Datum: centre plane, y aft from the aircraft's nose, z up from its belly; mm.

- Wing of a hand-launched model glider, 440 span.
- The aircraft weighs up to 120 g and must stall below 9 m/s.
- The wing is pushed sideways through the body's opening, y 135–216, z 27–35. The body is about 34 wide there.
- Lift of 2.5 N on each half, centred at x ±95, y 160.
- Two ailerons, 100 long, hinge on the underside. Each hinge line starts at x ±45.5, y 203 and sweeps forward 1.5°. They swing 24° up and 17° down.
- An 18 g battery hangs from a flat strip 10 wide under the centre, y 143–195.
- The owner checks balance by fingertip at y 158.5.
- Belly landings on grass; 5,000 needed each year.

At 120 g, 9 m/s and a lift coefficient of 0.9, the wing needs 1.18 × 2 / (1.225 × 81 × 0.9) = 0.026 m². An 81 mm root chord that is still 70 mm at x = 162 gives about 0.032 m².

It is steam-moulded foam in one piece, so there is no joint at the centre. The root is 8 mm high with a flat underside, which fits the opening and takes the battery's strip. At the body's side the load gives 2.5 × (95 − 17) = 195 N mm. Over about 480 mm³ that is 0.4 MPa. Moulded polypropylene foam of 30 g/l crushes at about 0.15 MPa, so foam alone would bear little more than a third of the load and fold. The wing therefore has a spar: a pultruded carbon rod 2 mm thick and 280 long, glued into a slit cut from below along y 151, with its centre at z 30.5. It weighs 1.4 g. Alone the rod carries the 195 N mm at 195 / 0.785 = 250 MPa, and pultruded carbon bears 1000 MPa or more. Past each end of the rod about 0.65 N of lift, centred 33 mm further out, bends some 210 mm³ of foam: 0.65 × 33 / 210 = 0.1 MPa, which the foam bears. A load test must confirm it. Outboard of x = 20 the underside is arched by up to 3.6 mm, which saves foam.

The trailing edge is 3 mm thick so that the beads fill it. The aileron notches have faces leaning 10° and 0.8 mm end gaps. Dimples at x = ±30 mark the balance point. The tips curl up 18 mm.

CAD program (FreeCAD, mm):

```python
"""Wing."""

import math
import FreeCAD as App
import Part
from FreeCAD import Vector

LEFT, RIGHT = 1, -1
DATUM = 27  # height of the flat underside and of the hinge lines
SPAN = 440
WING = [(0, 135, 216, 8, 0, 0), (20, 135.3, 215.9, 8, 0, 0), (40, 135.6, 215.7, 7.9, 0, 3.6), (60, 136, 215.5, 7.8, 0, 3.6), (120, 138, 214, 7.2, 0, 3.1),
        (147, 140, 213, 6.8, 0, 2.8), (162, 142, 212, 6.4, 0.8, 2.4), (175, 146, 212, 6, 2.5, 2), (186, 150, 213, 5.6, 5, 1.6), (195, 155, 215, 5.2, 7.8, 1.2),
        (204, 162, 216.5, 4.8, 11, 0.8), (210, 169, 217.5, 4.5, 13.5, 0.5), (215, 178, 218, 4.2, 15.8, 0.2), (218, 187, 218, 4, 17.2, 0),
        (SPAN / 2, 203, 217.5, 3.6, 18.2, 0)]
AEROFOIL = [(-0.3, 0), (-0.15, 0.12), (0, 0.35), (0.15, 0.6), (0.3, 0.82), (0.45, 0.97), (0.6, 1), (0.75, 0.85), (0.9, 0.5), (1, 0.2)]
ARCH = [(0.09, 0), (0.2, 0.6), (0.38, 1), (0.58, 0.6), (0.76, 0)]  # share of the chord, share of the arch
TRAILING_EDGE = 3  # the thinnest wall that the beads fill
VENT_D, VENT_DEEP, VENT_FIRST, VENT_PITCH = 4, 0.2, 30, 27  # marks of the mould's steam vents
VENT_ROWS = [(0.13, 7), (0.43, 7), (0.68, 7)]  # share of the chord, number a side
BALANCE_X, BALANCE_SHARE = 30, 0.29  # two dimples under the wing, on which the model balances
SPAR_D, SPAR_L, SPAR_Y, SPAR_Z = 2, 280, 151, 30.5  # a carbon rod, glued into a slit that is cut from below after moulding
AILERON_X, AILERON_Y, AILERON_L, AILERON_SWEEP = 45.5, 203, 100, 1.5
HINGE_GAP, HINGE_BEVEL, END_GAP = 0.8, 10, 0.8
AILERON_HINGE = {side: App.Placement(Vector(side * AILERON_X, AILERON_Y, DATUM), App.Rotation(Vector(0, 0, 1), -side * AILERON_SWEEP))
                 for side in (LEFT, RIGHT)}


def eased(rows, count):
    """Rows at even steps, on curves that pass through the given ones and never overshoot them."""
    steps = [math.dist(a[:4], b[:4]) for a, b in zip(rows, rows[1:])]
    rates = [[(v - u) / h for u, v in zip(a, b)] for a, b, h in zip(rows, rows[1:], steps)]
    slopes = [rates[0], *([2 * p * q / (p + q) if p * q > 0 else 0 for p, q in zip(a, b)] for a, b in zip(rates, rates[1:])), rates[-1]]
    out = []
    for i in range(count):
        s, k = i * sum(steps) / (count - 1), 0
        while k < len(steps) - 1 and s > steps[k]:
            s, k = s - steps[k], k + 1
        t, h = s / steps[k], steps[k]
        out.append([(1 + 2 * t) * (1 - t) ** 2 * a + t * (1 - t) ** 2 * h * p + t * t * (3 - 2 * t) * b + t * t * (t - 1) * h * q
                    for a, b, p, q in zip(rows[k], rows[k + 1], slopes[k], slopes[k + 1])])
    return out


def spline(points, first, last, knots):
    """A smooth cubic that passes the points at the given knots, with the given derivatives at its ends."""
    steps = [v - u for u, v in zip(knots, knots[1:])]
    inner = range(1, len(points) - 1)
    slopes, factors = [first], [0]
    for i in inner:
        a, b = 1 / steps[i - 1], 1 / steps[i]
        pivot = 2 * (a + b) - a * factors[-1]
        pull = (points[i] - points[i - 1]) * (3 * a * a) + (points[i + 1] - points[i]) * (3 * b * b)
        slopes.append((pull - slopes[-1] * a) * (1 / pivot))
        factors.append(b / pivot)
    slopes.append(last)
    for i in reversed(inner):
        slopes[i] = slopes[i] - slopes[i + 1] * factors[i]

    poles = [points[0], points[0] + first * (steps[0] / 3)]
    for i in inner:
        h = steps[i - 1]
        before = points[i - 1] + slopes[i - 1] * (h / 3)
        after = points[i] - slopes[i] * (h / 3)
        poles.append(after + (after - before) * (steps[i] / h))
    poles += [points[-1] - last * (steps[-1] / 3), points[-1]]
    curve = Part.BSplineCurve()
    curve.buildFromPolesMultsKnots(poles, [4] + [1] * len(inner) + [4], knots, False, 3)
    return curve.toShape()


def aerofoil(x, lead, trail, thick, rise, arch):
    chord, base = trail - lead, DATUM + rise
    blunt = TRAILING_EDGE - AEROFOIL[-1][1] * thick
    points = [Vector(x, lead + chord * s * s, base + thick * h + blunt * max(s - 0.5, 0) ** 2 * 4) for s, h in AEROFOIL]
    heel = Vector(x, lead + chord, base)
    skin = spline(points, Vector(0, 2 * AEROFOIL[0][0] * chord, 0), Vector(0, 2 * chord, 4 * blunt - 3.2 * thick), [s for s, _ in AEROFOIL])
    below = [Vector(x, lead + chord * share, base + arch * h) for share, h in ARCH]
    underside = spline(below, Vector(0, chord, 0), Vector(0, chord, 0), [share for share, _ in ARCH])
    return Part.Wire([skin, Part.makeLine(points[-1], heel), Part.makeLine(heel, below[-1]), underside])


def both_sides(rows, count):
    half = eased(rows, count)
    return [(-r[0], *r[1:]) for r in half[:0:-1]] + half


WING_ROWS = both_sides(WING, 30)


def ball_cap(skin, x, y, way, across, deep):
    """A ball that sinks into the skin by deep, where an upright ray first meets it: way = 1 is a ray up, -1 a ray down."""
    radius = (across ** 2 / 4 + deep ** 2) / (2 * deep)
    inside = Part.makeLine(Vector(x, y, 0), Vector(x, y, 2 * DATUM)).common(skin)
    point = min((v.Point for v in inside.Vertexes), key=lambda p: way * p.z)
    spot = Part.Vertex(point)
    face = min(skin.Faces, key=lambda f: f.distToShape(spot)[0])
    normal = face.normalAt(*face.Surface.parameter(point))
    if normal.z * way > 0:
        normal = normal * -1
    ball = Part.makeSphere(radius)
    # the ball's seam and poles stay clear of the skin
    ball.Placement = App.Placement(point + normal * (radius - deep), App.Rotation(Vector(1, 0, 0), normal))
    return ball


def flap_room(x0, x1, way, high=12, long=25):
    """All behind a hinge's bevel: way = 1 is the flap's, -1 the fixed surface's."""
    slope = way * math.tan(math.radians(HINGE_BEVEL))
    outline = [(way * HINGE_GAP / 2 - slope, -1), (long, -1), (long, high), (way * HINGE_GAP / 2 + slope * high, high)]
    points = [Vector(x0, y, z) for y, z in outline]
    return Part.Face(Part.makePolygon(points + points[:1])).extrude(Vector(x1 - x0, 0, 0))


def vent_marks(skin, rows, first, lines):
    marks = []
    for share, count in lines:
        for x in (first + k * VENT_PITCH for k in range(count)):
            _, lead, trail, *_ = min(rows, key=lambda row: abs(row[0] - x))
            marks += [ball_cap(skin, side * x, lead + share * (trail - lead), -1, VENT_D, VENT_DEEP) for side in (LEFT, RIGHT)]
    return marks


def balance_marks(skin):
    _, lead, trail, *_ = WING[0]
    return [ball_cap(skin, side * BALANCE_X, lead + BALANCE_SHARE * (trail - lead), 1, VENT_D, 2 * VENT_DEEP) for side in (LEFT, RIGHT)]


wing_skin = Part.makeLoft([aerofoil(*row) for row in WING_ROWS], True, False, False, 8)

left_room = flap_room(-END_GAP, AILERON_L + END_GAP, -1).transformed(AILERON_HINGE[LEFT].toMatrix())
right_room = flap_room(-AILERON_L - END_GAP, END_GAP, -1).transformed(AILERON_HINGE[RIGHT].toMatrix())
# the spar's slit, open below
slit = Part.makeBox(SPAR_L, SPAR_D, SPAR_Z, Vector(-SPAR_L / 2, SPAR_Y - SPAR_D / 2, SPAR_D / 2))

wing = wing_skin.cut(left_room).cut(right_room).cut(slit)
wing = wing.cut(vent_marks(wing_skin, WING_ROWS, VENT_FIRST, VENT_ROWS) + balance_marks(wing_skin))

result = wing
Part.show(result)
```
